Six posts hold the upper deck of a small quadcopter 35 mm above the lower one; we need 12,000 a year. Both decks have 3.2 mm holes on the post's axis. M3 screws come through them and enter the post by 5 to 6.1 mm at either end. The side of the battery runs 3.8 mm from the axis and must slide past freely. Upper deck and flight computer weigh 0.12 kg together, so a 10 g sideways jolt puts 12 N on the six posts. In a bad landing the lower screw can also pull on a post with about 200 N. The posts are in plain view, outdoors in dry weather.

The loads are small, so the screws and the battery set the diameter. A 5 mm bar leaves 1 mm of wall round an M3 thread, and 1.3 mm between post and battery. A jolt gives each post 2 N. Even if one end takes the whole moment, 2 × 35 = 70 N mm on the 5 mm tube round the thread (10.7 mm³) is under 7 MPa. The landing's 200 N presses the post's end on the deck over 7.2 mm², which is 28 MPa.

So it is a plain length of 6061-T6 bar, turned and parted at 35 mm. This alloy machines well and takes a bright anodised colour, here red. Both ends are alike, so it can't be fitted wrong way up. Each is drilled 2.5 mm to a depth of 9.5 mm and tapped M3 for 8 mm, so the longest screw stops almost 2 mm before the thread does. The 16 mm between the holes stays solid. A 0.3 mm chamfer breaks the edges and leaves a flat ring round the deck's hole.

CAD program (FreeCAD, mm):

```python
"""Standoff."""

import FreeCAD as App
import Part
from FreeCAD import Vector

M3 = 3
BAY = 35
POST_D, POST_EDGE = 5, 0.3
POST_THREAD, POST_DRILL, POST_DRILL_DEPTH = 8, 2.5, 9.5

post = Part.makeCylinder(POST_D / 2, BAY)
post = post.makeChamfer(POST_EDGE, [e for e in post.Edges if isinstance(e.Curve, Part.Circle)])
for end, inward in ((Vector(0, 0, BAY), Vector(0, 0, -1)), (Vector(0, 0, 0), Vector(0, 0, 1))):
    post = post.cut(Part.makeCylinder(M3 / 2, POST_THREAD, end, inward))
    post = post.cut(Part.makeCylinder(POST_DRILL / 2, POST_DRILL_DEPTH, end, inward))

result = post
Part.show(result)
```
